A pneumatic gripper needs 2,000 of these a year: each carries one finger, which grips with up to 210 N at 75 mm above the jaw's mid-height, either way (420 N if it stops first). The finger has a notch 12 mm wide and 2.5 mm deep, its edges chamfered by 0.8 mm, and two M5 screws 12 mm apart in height; its seat moves from 35 to 41 mm from the gripper's middle. The jaw slides in a greased aluminium channel, 24 mm wide and 22.5 mm high, that bears up to 21.5 mm each side of the middle, with seal lips at 23 mm. It shares the channel with its twin, turned half round, and with a driver 11.96 mm thick and 25 mm long between them, whose 7.94 mm rib stands 2.8 mm proud, slopes at 56.3° to the travel, rising away from the finger, and crosses mid-height 38 mm behind the finger's seat.

The finger's leverage calls for the longest possible guide, so the jaw is an L: a head at the finger's end and a leg 5.94 mm thick that passes the driver and runs through to the far side.

The head is 22 mm long. Closed, it clears the driver's end by 0.5 mm; open, it still reaches 2.5 mm inside the guide's edge. The whole jaw is 65.5 mm long, which leaves the tail 1.5 mm beyond the far seal lip when open.

The slot is 8 mm wide and 3.3 mm deep, with 2.64 mm of leg behind it. Only its first 2.54 mm is ground, as the wheel runs out in the rounded root. A 0.3 mm relief at the leg's root does the same for the inner face.

Rib and channel both rub, so I use 42CrMo4, milled, hardened and ground, then nickel plated against damp. The land is 2.5 mm high and keys the finger, which spares its screws the side load.

CAD program (CadQuery, mm):

```python
"""Jaw. The land is at x = 0; the leg runs toward -x on the +y side."""

from math import atan, cos, degrees, radians, sin, tan
import cadquery as cq

EDGE = 0.3  # broken edges and hole mouths
POINT = 140  # degrees, drill point
M5 = 5
M5_CORE = 4.2
THREAD_DEPTH = 10
RUN_OUT = 2.5  # drilled beyond a thread
PLAY = 0.04  # each sliding gap before coating; the coated jaws keep 0.06 in all, in the channel's width and in its height
JAW_STROKE, PISTON_STROKE = 6, 9
OPENED = 1  # how far each jaw stands from closed
CAM_RATIO = PISTON_STROKE / JAW_STROKE
CAM_ANGLE = degrees(atan(CAM_RATIO))  # between the slopes and the jaws' travel
LIFTED = OPENED * CAM_RATIO
CAM_RUN, CAM_RISE = cos(radians(CAM_ANGLE)), sin(radians(CAM_ANGLE))
BODY_H = 60.5
CHANNEL_W, CHANNEL_H = 24, 22.5
FLOOR_Z = BODY_H - CHANNEL_H
JAW_Z = FLOOR_Z + CHANNEL_H / 2
ROOF_Z = 27.5
RING_Z = 2.6
JAW_TIP = 36  # from the middle to each land
JAW_L, LAND_W, LAND_H = 65.5, 12, 2.5  # the land keys the user's finger
JAW_H = CHANNEL_H - 2 * PLAY
LEG_EDGE = 0.6  # chamfer along the leg's back
HEAD_L = 22  # the head still bears inside its seal when open
HEAD_Y = (LAND_W - PLAY) / 2
LEG_IN, LEG_OUT = HEAD_Y + PLAY, CHANNEL_W / 2 - PLAY
ROOT_R = 0.76  # inside corners of the hardened pieces
RELIEF_W, RELIEF_DEPTH = 6.35, 0.3  # run-out for the grinding wheel
FINGER_PITCH = 12  # two M5 for the finger
SLOT_W, SLOT_DEPTH, SLOT_LAND = 8, 3.3, 0.6
RING_T = 1.5
PLUG_T = 4.6
PLUG_PAD_H = 1.5
PLUG_Z = RING_Z + RING_T
PISTON_LOW = PLUG_Z + PLUG_T + PLUG_PAD_H
PISTON_H = ROOF_Z - PISTON_STROKE - PISTON_LOW
ROD_SEAT_DEPTH = 2.5
ROD_L = 22.7
DRIVER_H = 12
PISTON_Z = PISTON_LOW + LIFTED
ROD_Z = PISTON_Z + PISTON_H - ROD_SEAT_DEPTH
DRIVER_Z = ROD_Z + ROD_L + DRIVER_H / 2
SLOT_X = -JAW_TIP - (JAW_Z - DRIVER_Z) * CAM_RUN / CAM_RISE  # from the land, at half height


def tip(d):
    """Height of a drill's point."""
    return d / 2 / tan(radians(POINT / 2))


def turned(profile):
    """A solid of revolution about z through (radius, z) corners."""
    return cq.Workplane("XZ").polyline(profile).close().revolve(360, (0, 0, 0), (0, 1, 0))


def tapped_hole(depth):
    """An M5 thread down from z = 0, with its mouth and the core hole beyond it."""
    r, core, end = M5 / 2, M5_CORE / 2, -depth - RUN_OUT
    return turned([(0, 0), (r + EDGE, 0), (r, -EDGE), (r, -depth), (core, -depth), (core, end), (0, end - tip(M5_CORE))])


SLOT_LAND_X = (SLOT_W / 2 - (JAW_H / 2 - SLOT_LAND) * CAM_RUN) / CAM_RISE


def cam_slot():
    # The slot in a jaw's leg, with round roots and a land on each of its two sharp edges
    z = JAW_H / 2 + 2 * ROOT_R
    one_end = [(SLOT_LAND_X, JAW_H / 2 - SLOT_LAND), (SLOT_LAND_X, z), (-(SLOT_W / 2 + z * CAM_RUN) / CAM_RISE, z)]
    return (
        cq.Workplane("XZ", origin=(0, LEG_IN, 0))
        .polyline([(SLOT_X + way * x, way * h) for way in (1, -1) for x, h in one_end])
        .close()
        .extrude(-SLOT_DEPTH)
        .faces(">Y")
        .edges()
        .fillet(ROOT_R)
    )


slot, thread = cam_slot(), tapped_hole(THREAD_DEPTH)

jaw = (
    cq.Workplane(origin=(-JAW_L, -HEAD_Y, 0))
    .box(JAW_L, HEAD_Y + LEG_OUT, JAW_H, centered=(False, False, True))
    .edges("|Y")
    .chamfer(EDGE)
    .faces("<Y or >Y")
    .edges()
    .chamfer(EDGE)
)

# Room for the driver and the other jaw's head, with the wheel's run-out at its root
room = cq.Workplane(origin=(-HEAD_L - JAW_L, LEG_IN - CHANNEL_W, 0)).box(
    JAW_L, CHANNEL_W, 2 * JAW_H, centered=(False, False, True)
)
relief = (
    cq.Workplane(origin=(-HEAD_L - RELIEF_W, LEG_IN + RELIEF_DEPTH - LAND_W, 0))
    .box(RELIEF_W, LAND_W, 2 * JAW_H, centered=(False, False, True))
    .edges("|Z")
    .fillet(ROOT_R)
)
# Step that leaves the land for the finger
step = (
    cq.Workplane(origin=(-LAND_H, HEAD_Y, 0))
    .box(LAND_W, LAND_W, 2 * JAW_H, centered=(False, False, True))
    .edges("|Z")
    .fillet(ROOT_R)
)
# Broken edges of land, shoulder, head and tail
broken = (
    cq.Workplane()
    .pushPoints([(0, HEAD_Y), (-LAND_H, LEG_OUT), (-HEAD_L, -HEAD_Y), (-JAW_L, LEG_IN)])
    .polygon(4, 2 * EDGE)
    .extrude(JAW_H, both=True)
)
jaw = jaw.cut(room).cut(relief).cut(step).cut(broken)

# The leg's two long edges, which also lead the jaw into the channel
leg_edges = (
    cq.Workplane("YZ")
    .pushPoints([(LEG_OUT, -JAW_H / 2), (LEG_OUT, JAW_H / 2)])
    .polygon(4, 2 * LEG_EDGE)
    .extrude(-JAW_L)
)
jaw = jaw.cut(leg_edges).cut(slot)

# Finger threads
threads = (
    cq.Workplane("YZ")
    .pushPoints([(0, -FINGER_PITCH / 2), (0, FINGER_PITCH / 2)])
    .eachpoint(lambda loc: thread.val().moved(loc), useLocalCoordinates=True)
)
jaw = jaw.cut(threads)

result = jaw
```
